This white panel closes the left side of a desk robot's body behind the arm, and stops the arm's swing; 30,000 a year, handled by children indoors. In mm from the desk under the body's centre (x outward, y back, z up), it fills a recess with its floor at x 45.3, from y -50.8 to 46.3 and z 12, where it is open below, to 76.3, with a superelliptic front. The frame behind has 3.2 holes at y -29 and 10, catches 5.4 wide facing inward at x 38.5, y -40 and 21, all at z 33 (a window in the frame's wall, 6.4 wide and from z 32.2 to 35.2, leads to each catch), and posts for 2 mm screws ending at x 47, at (y, z) (-6.8, 45.6) and (-15.4, 62.8). The arm turns about (-3.5, 58) on a 16 flange, sweeps at x 51.2 and hides a radius of 19. Its lug, opposite the hand, 9.6 to 12.4 from the axis and 24 degrees wide, reaches in to x 47.8. It must stop just beyond 20 degrees back and 150 forward of hanging, against 50 N.

The panel is a visible skin with many small features behind it, so I mould it in ABS, 1.6 thick. It domes from x 47 at its edge to x 50, which leaves 1.2 to the arm, and sits 0.15 inside the recess.

The stop is a slot in the skin itself. It spans 198 degrees: 170 of travel, 24 for the lug and 2 spare at each end. The lug bears on 1.6 x 2.8 mm, so 50 N gives 11 MPa. The slot runs into a 16.8 hole that clears the flange.

Two screws hold the panel where the arm's root hides them. The far ends are held by two hooks, 1 thick with 0.6 barbs. Over their 10 mm length they strain 0.9 percent, which ABS takes for many fittings. Two 3 mm pegs enter their holes before the barbs touch, and line them up with the catches. The hooks' tips reach 3.4 mm further in than the pegs, though, so they must first be guided into their windows by hand, with 0.7 to spare at each side. A shallow line low on the face is decoration.

The white plastic sinks opposite a root much over 60 percent of the 1.6 skin. Solid pegs would be 3.1 thick there, and hooks with a thickened root 2.0, so all four would show on the face. The pegs are therefore crosses of two ribs, 3 across, and the hooks run straight to the skin. Ribs and hooks are 1 thick where they meet it, and thin slightly toward their tips to leave the mould. A thickened root would also leave the hooks only 7 mm to bend over, at about 2 percent strain.

CAD program (FreeCAD, mm):

```python
"""Left panel, drawn lying on its back: the program's x, y and z are the brief's y (back), z (up) and x (outward)."""

import math
import FreeCAD as App
import Part
from FreeCAD import Vector

THIN = 1.6
DRAFT = 0.6
CLEAR = 2.3
HEAD_ROOM = 4.3
BODY_FRONT, BODY_BACK, BODY_TOP, SKIRT = -56, 51.5, 81.5, 12
BELLY_Z, CHEST_N, TUCK, BACK_R = 30, 2.6, 1.8, 8
FRAME_OUT = 45.3
PANEL_ROWS = [(47, 5.35), (48.2, 7.7), (49.2, 11.2), (49.8, 15.3), (50, 19)]
CREASE_Y, CREASE_Z, CREASE_W, CREASE_X = (-14, 30), 19.6, 1.2, 49.1  # the shallow line low on each side panel
HOOKS, HOOK_W, HOOK_T, HOOK_X, BARB = [(-40, 33), (21, 33)], 5, 1, 38.3, 0.6  # with the robot's rear cover off, a blade reaches in and lifts them off their catches
PANEL_PEGS, PEG_D, PEG_X = [(-29, 33), (10, 33)], 3, 39.3  # they are in their holes before the barbs touch
PEG_RIB = 0.8  # at the pegs' tips; with draft, 1 at the skin
OVERRUN = 2
SHOULDER = (-3.5, 58)
HUB_FLANGE = 16
ARM_STOP_R = (9.6, 12.4)
ARM_STOP_HALF = 12
PANEL_SCREWS = [(SHOULDER[0] - 12.8 * math.sin(math.radians(a)), SHOULDER[1] - 12.8 * math.cos(math.radians(a))) for a in (15, 112)]  # under the arm's root
SWING = (-20, 150)


def lean(height, draft=DRAFT):
    return abs(height) * math.tan(math.radians(draft))


def line(a, b):
    return Part.LineSegment(a, b).toShape()


def arc(a, b, c):
    return Part.Arc(a, b, c).toShape()


def bosses(spots, root, tip, d):
    """Round posts, d across at the tip and wider toward the root."""
    way = Vector(0, 0, 1 if tip > root else -1)
    return [Part.makeCone(d / 2 + lean(tip - root), d / 2, abs(tip - root), Vector(*spot, root), way) for spot in spots]


def rods(spots, start, end, d):
    return [Part.makeCylinder(d / 2, end - start, Vector(*spot, start)) for spot in spots]


def oblong(xs, ys, z, r=0, grow=0):
    x0, x1 = xs[0] - grow, xs[1] + grow
    y0, y1 = ys[0] - grow, ys[1] + grow
    if not r:
        return Part.makePolygon([Vector(x0, y0, z), Vector(x1, y0, z), Vector(x1, y1, z), Vector(x0, y1, z), Vector(x0, y0, z)])
    r += grow
    corners = []
    for x, y, start in ((x1 - r, y0 + r, -90), (x1 - r, y1 - r, 0), (x0 + r, y1 - r, 90), (x0 + r, y0 + r, 180)):
        angles = [math.radians(start + turn) for turn in (0, 45, 90)]
        corners.append([Vector(x + r * math.cos(a), y + r * math.sin(a), z) for a in angles])
    edges = []
    for corner, following in zip(corners, corners[1:] + corners[:1]):
        edges += [arc(*corner), line(corner[2], following[0])]
    return Part.Wire(edges)


def pad(xs, ys, root, tip, r=0, draft=DRAFT):
    """A rib, block or pocket, at size at the tip and wider toward the root."""
    return Part.makeLoft([oblong(xs, ys, root, r, lean(tip - root, draft)), oblong(xs, ys, tip, r)], True, True)


def about(middle, width):
    return middle - width / 2, middle + width / 2


def prism(wire, height):
    return Part.Face(wire).extrude(Vector(0, 0, height))


def smooth(fine, count, ways):
    """A spline through evenly spaced points of a finely stepped line."""
    run = [0]
    for a, b in zip(fine, fine[1:]):
        run.append(run[-1] + (b - a).Length)
    points, i = [fine[0]], 0
    for k in range(1, count):
        s = run[-1] * k / count
        while run[i + 1] <= s:
            i += 1
        points.append(fine[i] + (fine[i + 1] - fine[i]) * ((s - run[i]) / (run[i + 1] - run[i])))
    points.append(fine[-1])
    start, end = [Vector(w).normalize() * (run[-1] / count) for w in ways]

    # a sixth of the second derivative at each point, from the end tangents and even curvature
    bends = [points[1] - points[0] - start]
    bends += [a - b * 2 + c for a, b, c in zip(points, points[1:], points[2:])]
    bends.append(end - (points[-1] - points[-2]))
    pivots = [2.0] + [4.0] * (count - 1) + [2.0]
    for k in range(1, count + 1):
        bends[k] = bends[k] - bends[k - 1] * (1 / pivots[k - 1])
        pivots[k] -= 1 / pivots[k - 1]
    bends[count] = bends[count] * (1 / pivots[count])
    for k in range(count - 1, -1, -1):
        bends[k] = (bends[k] - bends[k + 1]) * (1 / pivots[k])

    poles = [points[0], points[0] + start * (1 / 3)]
    poles += [points[k] - bends[k] for k in range(1, count)]
    poles += [points[-1] - end * (1 / 3), points[-1]]
    curve = Part.BSplineCurve()
    curve.buildFromPolesMultsKnots(poles, [4] + [1] * (count - 1) + [4], [float(k) for k in range(count + 1)], False, 3)
    return curve.toShape()


def even(rows, count):
    """Rows at even steps, on curves that pass through the given ones and never overshoot them."""
    steps = [math.dist(a, b) for a, b in zip(rows, rows[1:])]
    rates = [[(v - u) / h for u, v in zip(a, b)] for a, b, h in zip(rows, rows[1:], steps)]
    slopes = [rates[0], *([2 * p * q / (p + q) if p * q > 0 else 0 for p, q in zip(a, b)] for a, b in zip(rates, rates[1:])), rates[-1]]
    out = []
    for i in range(count):
        s, k = i * sum(steps) / (count - 1), 0
        while k < len(steps) - 1 and s > steps[k]:
            s, k = s - steps[k], k + 1
        t, h = s / steps[k], steps[k]
        out.append([(1 + 2 * t) * (1 - t) ** 2 * a + t * (1 - t) ** 2 * h * p + t * t * (3 - 2 * t) * b + t * t * (t - 1) * h * q
                    for a, b, p, q in zip(rows[k], rows[k + 1], slopes[k], slopes[k + 1])])
    return out


def sculpt(outline, rows, count):
    """A smooth solid through an outline at each row."""
    return Part.makeLoft([outline(*row) for row in even(rows, count)], True, False, False, 8)


def full(a, b, n, degrees):
    """The point of a superellipse in that direction."""
    c, s = math.cos(math.radians(degrees)), math.sin(math.radians(degrees))
    r = (abs(c / a) ** n + abs(s / b) ** n) ** (-1 / n)
    return r * c, r * s


def body_outline(x, inset, bottom, r):
    """The body's profile on the side plane: tucked belly, full chest, flat top and upright back."""
    a, b, top, back = -BODY_FRONT - inset, BODY_TOP - BELLY_Z - inset, BODY_TOP - inset, BODY_BACK - inset
    belly = [bottom + (BELLY_Z - bottom) * k / 40 for k in range(40)]
    fine = [Vector(TUCK * ((BELLY_Z - z) / (BELLY_Z - SKIRT)) ** 2 - a, z, x) for z in belly]
    fine += [Vector(-u, BELLY_Z + v, x) for u, v in (full(a, b, CHEST_N, k / 2) for k in range(181))]
    bend = r * math.sqrt(0.5)
    return Part.Wire([smooth(fine, 12, (fine[1] - fine[0], Vector(1, 0, 0))),
                      line(fine[-1], Vector(back - r, top, x)),
                      arc(Vector(back - r, top, x), Vector(back - r + bend, top - r + bend, x), Vector(back, top - r, x)),
                      line(Vector(back, top - r, x), Vector(back, bottom, x)),
                      line(Vector(back, bottom, x), fine[0])])


def sector(radii, angles, root, tip):
    """Part of a ring about z."""
    turns = [math.radians(a) for a in (angles[0], sum(angles) / 2, angles[1])]
    inner, outer = [[Vector(r * math.cos(a), r * math.sin(a), root) for a in turns] for r in radii]
    return prism(Part.Wire([line(inner[0], outer[0]), arc(*outer), line(outer[2], inner[2]), arc(*inner[::-1])]), tip - root)


def hook(root, catch):
    """A snap hook that hangs from root, where it is thickest. Its face lies on y = 0, and its barb points to -y."""
    section = [(HOOK_T, root), (0, root), (0, catch),
               (-BARB, catch), (-BARB, catch - 0.9), (0.2, catch - 2.4), (HOOK_T - 0.15, catch - 2.4)]
    wire = Part.makePolygon([Vector(-HOOK_W, y, z) for y, z in section + section[:1]])
    strip = Part.Face(wire).extrude(Vector(2 * HOOK_W, 0, 0))
    return strip.common(pad(about(0, HOOK_W), (-2, 2), root + 1, catch - 3))


def panel_outline(x, inset):
    past = inset - PANEL_ROWS[0][1]
    return body_outline(x, inset, SKIRT + past, BACK_R - PANEL_ROWS[0][1] + 0.4 * past)


def make_left_panel():
    (edge, inset), peg, reach = PANEL_ROWS[0], PEG_D / 2, OVERRUN + ARM_STOP_HALF
    panel = sculpt(panel_outline, PANEL_ROWS, 6)
    panel = panel.fuse(prism(panel_outline(edge, inset), FRAME_OUT - edge))
    panel = panel.cut(sculpt(panel_outline, [(x - THIN - 0.2 * (k == 0), i + 1.2 - 0.25 * k) for k, (x, i) in enumerate(PANEL_ROWS)], 6))

    snap = hook(48.7, HOOK_X)
    hooks = [snap.translated(Vector(y, z, 0)) for y, z in HOOKS]

    # each peg is a cross of two ribs, so that the skin doesn't sink opposite it
    ribs = [pad(ys, zs, 49, PEG_X - 1) for ys, zs in ((about(0, PEG_RIB), (-2, 2)), ((-2, 2), about(0, PEG_RIB)))]
    tip = Part.makeCone(peg - 0.7, peg - 0.03, 1.5, Vector(0, 0, PEG_X))
    post = Part.makeCone(peg - 0.03, peg + 0.05, 48.8 - PEG_X - 1.5, Vector(0, 0, PEG_X + 1.5)).fuse(tip)
    post.rotate(Vector(0, 0, 0), Vector(0, 0, 1), 45)  # the seam falls between the ribs
    cross = post.common(ribs[0].fuse(ribs[1]))
    pegs = [cross.translated(Vector(*spot, 0)) for spot in PANEL_PEGS]

    panel = panel.fuse(hooks + bosses(PANEL_SCREWS, 49, 47, HEAD_ROOM + 2.2) + pegs)

    swing = sector((HUB_FLANGE / 2 - 1, ARM_STOP_R[1] + 0.5), (90 - SWING[1] - reach, 90 - SWING[0] + reach), 46, 51)
    panel = panel.cut(swing.translated(Vector(*SHOULDER, 0)))
    panel = panel.cut(pad(CREASE_Y, about(CREASE_Z, CREASE_W), 51, CREASE_X, 0.5, draft=20))
    panel = panel.cut(rods(PANEL_SCREWS, 48.3, 51, HEAD_ROOM) + rods(PANEL_SCREWS, 46, 49, CLEAR) + rods([SHOULDER], 46, 51, HUB_FLANGE + 0.8))
    return panel.removeSplitter()


result = make_left_panel()
Part.show(result)
```
